- Seals the joint between a vacuum robot's suction nozzle and its lift-out dust bin.
- Below: the nozzle's flat flange, 78 mm long and 16.5 deep at the ends, 18.3 in the middle, with a straight rear and an arched front. The slot through it is 67.2 long and 5.7 to 7.5 deep.
- Above: the bin's flat floor, 4.4 from the flange when seated. It may vary by a few tenths.
- An opening of the flange's outline surrounds the seal.
- A light lid holds the bin down; this joint may push back with about 2 N.
- Suction up to 400 Pa, with dust and grit passing. The bin comes out and goes back after every few runs.
- 100,000 a year.

With only 2 N to spare, the seal must be very soft and still follow a gap that varies. Open-cell foam of about 2 kPa does that. A ring has some 790 mm² of face, so it pushes back with 1.6 N.

The foam is 6 mm thick and squeezed to 4.4, by 27 %. If the gap opens by half a millimetre, it still presses.

Open cells also let air through, and a squeeze of 27 % doesn't shut them. The ring is some 160 mm round and 4.4 high, so air can cross 700 mm² of foam, 4.9 mm deep. At 400 Pa, which builds up only when dirt blocks the slot, an ordinary open foam, with a permeability of about 10⁻⁹ m², would leak about 3 litres a second. The fan moves only 2.5 even with the slot clear, so the suction would fall well short just when it's needed. So the foam must be a fine-celled, unreticulated grade of 10⁻¹⁰ m² at most, which leaks about 0.3. Check a sample for both this and the 2 kPa before ordering.

The outline repeats the flange's, 0.2 inside its edge, so the foam doesn't catch on the opening around it. The hole is 0.3 larger than the slot all round, which keeps the foam's edge out of the stream of grit. That leaves a band 4.9 wide, nearly as wide as the foam is thick, so it compresses without rolling over. It's a flat shape of one thickness, so it is die-cut from sheet and glued to the flange.

The part in OpenSCAD (millimetres):

```openscad
// Mouth seal.

$fn = 96;

SLOT_REAR = 31;
SLOT_SIDE = 39.5;
SLOT_FRONT = 41.5;
SLOT_Y = 35;
MOUTH_FOAM = 6;

CORNER_R = 3;
FRONT_R = 150;
eps = 0.01;

function arc(centre, radius, from, to, steps = $fn / 4) =
    [for (i = [0:steps])
        let (a = from + (to - from) * i / steps)
        centre + radius * [cos(a), sin(a)]];

// The nozzle's outside under its flange, 1.4 beyond the slot all round: straight at the rear, arched at the front.
module slot_plan(more = 0) {
    lean = atan((SLOT_FRONT - SLOT_SIDE) / SLOT_Y);
    rear_x = SLOT_REAR + CORNER_R;
    side_x = SLOT_SIDE - CORNER_R * (1 - sin(lean)) / cos(lean);
    front_x = SLOT_FRONT - FRONT_R / cos(lean);
    y = SLOT_Y - CORNER_R;
    r = CORNER_R + more;

    polygon(concat(
        arc([rear_x, -y], r, 180, 270),
        arc([side_x, -y], r, -90, -lean),
        arc([front_x, 0], FRONT_R + more, -lean, lean),
        arc([side_x, y], r, lean, 90),
        arc([rear_x, y], r, 90, 180)
    ));
}

difference() {
    linear_extrude(MOUTH_FOAM)
        slot_plan(3.8);
    translate([0, 0, -eps])
        linear_extrude(MOUTH_FOAM + 2 * eps)
            slot_plan(-1.1);
}
```
